Nervous animals are the reason for this part: it must end the closing stroke of grooming shears without a click. It sits on a metal seat on one finger ring, whose flat rim is 4.2 mm across, with a cup in the middle 2 mm across and 2.2 mm deep. With the shears shut, the opposite ring's rounded steel edge is 2.0 mm from that rim, and this distance sets how far the blades overlap. A firm squeeze with nothing between the blades puts all of 100 N on it, and it is hit thousands of times a day. Wet hair and disinfectant reach it. The shop makes 3,000 pairs a year with one in each.

It has to be soft enough to silence steel, yet thin and firm enough to hold the blades' overlap. Clear TPU does both and wears well. Over the full 4.2 mm body, 100 N is 7 MPa; how much it gives there, and how long it lasts, is to be tested.

The body is 2.0 mm high, to fill the gap, and as wide as the seat's rim, so it is supported all over. Its top edge is rounded to 1.6 mm, which leaves a small crown that touches first and spreads as the load rises.

A stem 1.9 mm across is glued into the cup. It is 1.8 mm long, which leaves 0.4 mm below for adhesive, and its end is chamfered to start easily. The part is injection moulded, with the parting line at the shoulder.

The part in CadQuery (millimetres):

```python
"""Bumper."""

from math import cos, hypot, radians, sin
import cadquery as cq

RING_AT, RING_ANGLE, OVAL_ANGLE = 68.5, 12, 32
OVAL_A = 10.5
OVAL_B = 9
RING_WALL = 2.3
CUP_L = 3.35
BUMPER_D = 4.2
SPOT_DEPTH = 0.35
STEM_D = 2
STEM_L = 1.8
LEAD_IN = 0.25
GLUE = 0.1
RING_A, RING_B = OVAL_A + RING_WALL, OVAL_B + RING_WALL
RING_CROWN = hypot(RING_A * sin(radians(OVAL_ANGLE)), RING_B * cos(radians(OVAL_ANGLE)))
BUMPER_SEAT_Y = RING_AT * sin(radians(RING_ANGLE)) - (RING_CROWN - SPOT_DEPTH)
BUMPER_H = 2 * BUMPER_SEAT_Y - SPOT_DEPTH - CUP_L  # fills the gap between the shut rings

stem = cq.Workplane("XY").circle((STEM_D - GLUE) / 2).extrude(-STEM_L)

bumper = (
    cq.Workplane("XY")
    .circle(BUMPER_D / 2)
    .extrude(BUMPER_H)
    .faces(">Z")
    .edges()
    .fillet(0.8 * BUMPER_H)
    .union(stem)
    .faces("<Z")
    .edges()
    .chamfer(LEAD_IN)
)

result = bumper
```
